- Outer support for the two wheels of a small robot's track; the left and right tracks are mirror images.
- Datum: x along the track from midway between the axles, z outward from the track's middle.
- Driven wheel at x -35.7: acetal journal 4 across, ending at z 12.9. Hub face at z 8.5. Its teeth, between radii 9.4 and 11.8, reach z 11.
- Idler at x 35.7: steel pin 3 across, ending at z 12, free to slide outward unless stopped. Hub face at z 8.5.
- Frame: two round stays, 5 across, end at z 9.7 at x ±8, with 1.6 mm pilots.
- The belt runs round outside all this; its lugs come in to 9.8 from the axle line.
- A cover's wall stands at z 13.5.
- Load: up to 13 N at each axle end, at 180 rpm.
- Dust and hair are present.
- 200,000 a year.

The plate has to sit inside the belt's loop and under the cover, so it is a flat ABS bar with round ends of radius 7, from z 11.6 to 13.1. That clears the cover by 0.4. It clears the turning teeth by 0.6 at rest, and by 0.35 once the driven wheel has slid out through its 0.25 end play. A bar 1.8 thick, with its inner face at z 11.3, would leave them only 0.05 with the play taken up, which is less than the mouldings' tolerance, so the teeth could rub on the plate.

Bosses run inward at both axles and stop 0.25 from the hubs, which sets the wheels' end play. The journal turns in a 4.2 mm through-bore. About 3.2 mm of length bears, so 13 N gives 1 MPa, low for acetal on ABS. The pin's hole is blind, with 1 mm left outside, so the pin cannot creep out.

Shallow conical sockets centre the plate on the stays, and two screws hold it, with their heads sunk to clear the cover. Two 1.1 mm ribs stiffen the middle.

The shape is symmetrical about its long axis, so turned over it fits the other track, and one mould does both.

The model, in build123d:

```python
"""Axle plate. Outer bearing of sprocket and idler, with the sprocket's at -x; turned over, it serves the other side"""

from math import pi, radians, tan
from build123d import *

DRAFT, RIB_DRAFT = 1, 0.75
SEAM = 0.1  # between mouldings that meet
CLEAR_D = 2.3
SUNK_D = 4.4
TOWER_D = 7
TEETH, CLEATS = 12, 33
WHEEL_R = 12
BELT_T = 2
PITCH_R = WHEEL_R + BELT_T / 2
PITCH = 2 * pi * PITCH_R / TEETH
AXLE_Y = (CLEATS - TEETH) * PITCH / 4
HUB_END = 8.5
SHAFT_D = 3
PIN_END = 12
STUB_D = 4
END_PLAY = 0.25
RUNNING = 0.2
OUTER_R, OUTER_X, OUTER_T, STAY_Y, STAY_D, STAY_END, SPIGOT = 7, 11.6, 1.5, 8, 5, 9.7, 0.8  # axle plate, on two stays of the pod frame; it clears the sprocket's teeth with the end play taken up
CAP_T = 1.5
X = Vector(1, 0, 0)
Z = Vector(0, 0, 1)
SIDES = (1, -1)


def lean(length, angle=RIB_DRAFT):
    """What a draft takes off over a length."""
    return length * tan(radians(angle))


def peg(at, way, d, length, draft=RIB_DRAFT):
    """A round peg of diameter d at its start, which narrows along its way by the draft."""
    plane = Plane(at, z_dir=way)
    return Solid.make_cone(d / 2, d / 2 - lean(length, draft), length, plane) if draft else Solid.make_cylinder(d / 2, length, plane)


def rib(plane, width, thick, height, draft=RIB_DRAFT):
    """A rib of that section on the plane, which thickens toward its root, a height along the plane's normal."""
    return Solid.extrude_taper(Face.make_rect(width, thick, plane), plane.z_dir * height, -draft)


def cut(*solids):
    add(solids, mode=Mode.SUBTRACT)


def plate_seats():
    """The sunken seats of the axle plate's screws"""
    return [peg((s * STAY_Y, 0, STAY_END + CAP_T), Z, SUNK_D - 0.2, 3, -DRAFT) for s in SIDES]


outside, thrust = OUTER_X + OUTER_T, HUB_END + END_PLAY
front, rear = Vector(-AXLE_Y, 0, thrust), Vector(AXLE_Y, 0, thrust)
with BuildPart() as part:
    with BuildSketch(Plane.XY.offset(OUTER_X)):
        SlotCenterToCenter(2 * AXLE_Y, 2 * OUTER_R)
    extrude(amount=OUTER_T)
    chamfer(part.edges().group_by(Axis.Z)[-1], 0.5)
    add([peg(boss, Z, TOWER_D, OUTER_X - thrust, -DRAFT) for boss in (front, rear)])
    cut(peg(front, Z, STUB_D + RUNNING, outside - thrust, 0), peg(front, Z, STUB_D + 1, 0.5, 45))
    cut(peg(rear, Z, SHAFT_D + SEAM, PIN_END + SEAM - thrust, 0), peg(rear, Z, SHAFT_D + 0.9, 0.5, 45))
    add([rib(Plane((0, s * STAY_D * 0.6, STAY_END - SPIGOT), X, Z), 2 * (AXLE_Y - WHEEL_R - 1), 1.1, OUTER_X - STAY_END + SPIGOT) for s in SIDES])
    for s in SIDES:  # each stay's end is a pilot
        seat = Vector(s * STAY_Y, 0, STAY_END)
        add(peg(seat - Z * SPIGOT, Z, STAY_D + 2.6, OUTER_X - STAY_END + SPIGOT, -DRAFT))
        cut(peg(seat, -Z, STAY_D + SEAM, SPIGOT, -10), peg(seat, Z, CLEAR_D, CAP_T, 0))
    cut(*plate_seats())

result = part.part
```
